Hands work in the open throat of a benchtop crimping press, just below a bay in which the crankshaft, a locknut and a sensor flag turn, and the bay needs a floor. Measured from the ram's axis (x, and y to the rear) and from the bench (z), side plates stand at x ±88 mm, with M4 threads through them at y 125 and 180, z 246.5; the crank head above has its underside at z 256 and is open below behind y 40, and an upright plate closes the bay from z 256 upward at y 195. A grease nipple with an 8 mm head points down at x 0, y 58, and must be reached from below without taking anything off. The press stands indoors, and 600 are built a year.

The floor must hang between two plates whose threads run sideways, so it is a shallow channel with its flanges turned down, laser-cut and bent from 1.2 mm DC01 and powder-coated. The flanges are 14 mm high, enough for the screw holes 9 mm below the top.

It is 175 mm wide, in a gap of 176. The spare half millimetre a side takes up the coats, the bends and a frame pulled in by welding, and the screws then draw the flanges out to the plates.

From y 95 forward it runs on as a flat tongue, 170 mm wide, to y 36. There it overlaps the head's front wall by 4 mm, so that the head's open underside is closed as well. A 10 mm hole under the nipple lets the grease gun in. At the back the sheet stops 0.5 mm short of the upright plate.

The model, in CadQuery:

```python
"""Bottom guard. A channel between the side plates, with a tongue under the head; the grease gun's nozzle passes its hole"""

import cadquery as cq

CLEAR = {3: 3.4, 4: 4.5, 5: 5.5, 6: 6.6, 8: 9, 10: 11}
FRAME_W, SIDE_T = 200, 12
OUTER = FRAME_W / 2
INNER = OUTER - SIDE_T
FRAME_BACK = 195
HEAD_Z = (256, 372)
NIPPLE_ACCESS = 10
BEARING_NIPPLE = (0, 58)
SHEET_T, SHEET_CORNER = 1.2, 4
GUARD_GAP = 0.5
BOTTOM_GUARD_Y, BOTTOM_GUARD_TOP, GUARD_FLANGE, GUARD_FLANGE_Y = (36, FRAME_BACK - GUARD_GAP), HEAD_Z[0] - GUARD_GAP, 14, 95
BOTTOM_GUARD_HALF = INNER - GUARD_GAP  # room for coats, bends and welds; the screws draw the flanges to the side plates
BOTTOM_GUARD_SCREWS = [(y, BOTTOM_GUARD_TOP - 9) for y in (125, 180)]


def both(half, middle=0):
    return middle - half, middle + half


def block(xs, ys, zs):
    return cq.Workplane(origin=(sum(xs) / 2, sum(ys) / 2, sum(zs) / 2)).box(
        xs[1] - xs[0], ys[1] - ys[0], zs[1] - zs[0]
    )


floor, low = (BOTTOM_GUARD_TOP - SHEET_T, BOTTOM_GUARD_TOP), BOTTOM_GUARD_TOP - GUARD_FLANGE
flange_y = (GUARD_FLANGE_Y, BOTTOM_GUARD_Y[1])

# The inner bend radius is one thickness
outside = block(both(BOTTOM_GUARD_HALF), flange_y, (low, floor[1])).edges("|Y and >Z").fillet(2 * SHEET_T)
inside = block(both(BOTTOM_GUARD_HALF - SHEET_T), flange_y, (low, floor[0])).edges("|Y and >Z").fillet(SHEET_T)
guard = outside.cut(inside).edges("|X and <Z").fillet(SHEET_CORNER)

guard = guard.union(block(both(INNER - 3), (BOTTOM_GUARD_Y[0], GUARD_FLANGE_Y), floor))

screws = cq.Workplane("YZ").pushPoints(BOTTOM_GUARD_SCREWS).circle(CLEAR[4] / 2).extrude(INNER, both=True)
nipple = (
    cq.Workplane("XY", origin=(0, 0, floor[0]))
    .center(*BEARING_NIPPLE)
    .circle(NIPPLE_ACCESS / 2)
    .extrude(SHEET_T)
)

result = guard.cut(screws).cut(nipple)
```
